A vacuum gripper has eight suction cups under one plate. This part carries one cup and leads its air.

- Above: a 20 mm plate with an 11 mm hole. A hose fitting with a 32 mm long M10 thread comes down through the hole and clamps the part against the plate.
- Below: a cup 44 mm high with an M10 stud, 12 mm long. Its lip must hang 164 mm under the plate.
- Air way: at least the 5 mm bore of fitting and cup, at 0.6 bar of vacuum.
- Side load at the lip: up to 85 N. Beyond that the cup slides on the case.
- The gripper is swung by a robot, so its mass counts.
- 320 a year.

The lip's height less the cup gives a length of 164 - 44 = 120 mm. A plain turned bar with a hole through it does the rest.

The diameter follows from the side load. At the plate, 85 N × 164 mm is 14 N m. The 30 mm end face bears on the plate from the 11 mm hole out to its chamfer at 28 mm. It stays closed all round while the clamping force has a lever of (28² + 11²) / (8 × 28) = 4 mm, so the M10 needs about 3.5 kN. Tightened to 8 N m, the fitting gives about 4 kN. Its thread has 58 mm² less the 5 mm bore, or 38 mm², so that is some 105 N/mm², which brass bears.

In 6061 the stem weighs about 0.2 kg. Eight in steel would add over 3 kg to the gripper.

The bore is 8.5 mm all through. That is the M10 tapping size, so one drill makes the air way and both thread holes, and it is wider than the 5 mm in fitting and cup. Both ends are tapped 16 mm deep. The fitting and the cup each use 12 mm of that, so neither bottoms. The ends are alike, and the stem can go in either way up.

CAD program (build123d, mm):

```python
"""Cup stem."""

from build123d import *

STEM_D = 30
STEM_L = 120
STEM_BORE = 8.5
STEM_THREAD = (10, 16)
CUT = Mode.SUBTRACT


def rod(d, z0, z1, place=Pos()):
    return place * Solid.make_cylinder(d / 2, abs(z1 - z0), Plane((0, 0, min(z0, z1))))


def half_section(outer, inner=(), start=0.0, edge=0.5):
    """Corners (r, z) of a turned piece. outer, inner: (diameter, z at which it ends); outside corners are chamfered."""
    def steps(rows):
        return [(d / 2, z) for (d, end), begin in zip(rows, [start, *(z for _, z in rows)]) for z in (begin, end)]
    ring, out = steps(outer) + steps(inner or [(0, outer[-1][1])])[::-1], []
    for before, p, after in zip(ring[-1:] + ring, ring, ring[1:] + ring):
        a, b = Vector(*before) - Vector(*p), Vector(*after) - Vector(*p)
        if p[0] and b.cross(a).Z > 0:
            c = min(edge, 0.4 * a.length, 0.4 * b.length)
            out += [(p[0] + c * v.X / v.length, p[1] + c * v.Y / v.length) for v in (a, b)]
        else:
            out.append(p)
    return out


def profile(corners):
    return Face(Wire.make_polygon([(r, 0, z) for r, z in corners]))


def drill(places, d, depth, over=0):
    add([rod(d, over, -depth, p) for p in places], mode=CUT)


STEM_SECTION = half_section([(STEM_D, STEM_L)], edge=1)

with BuildPart() as stem:
    revolve(profile(STEM_SECTION), Axis.Z)
    drill([Rot(180, 0, 0), Pos(0, 0, STEM_L)], *STEM_THREAD)
    drill([Pos(0, 0, STEM_L)], STEM_BORE, STEM_L)

result = stem.part
```
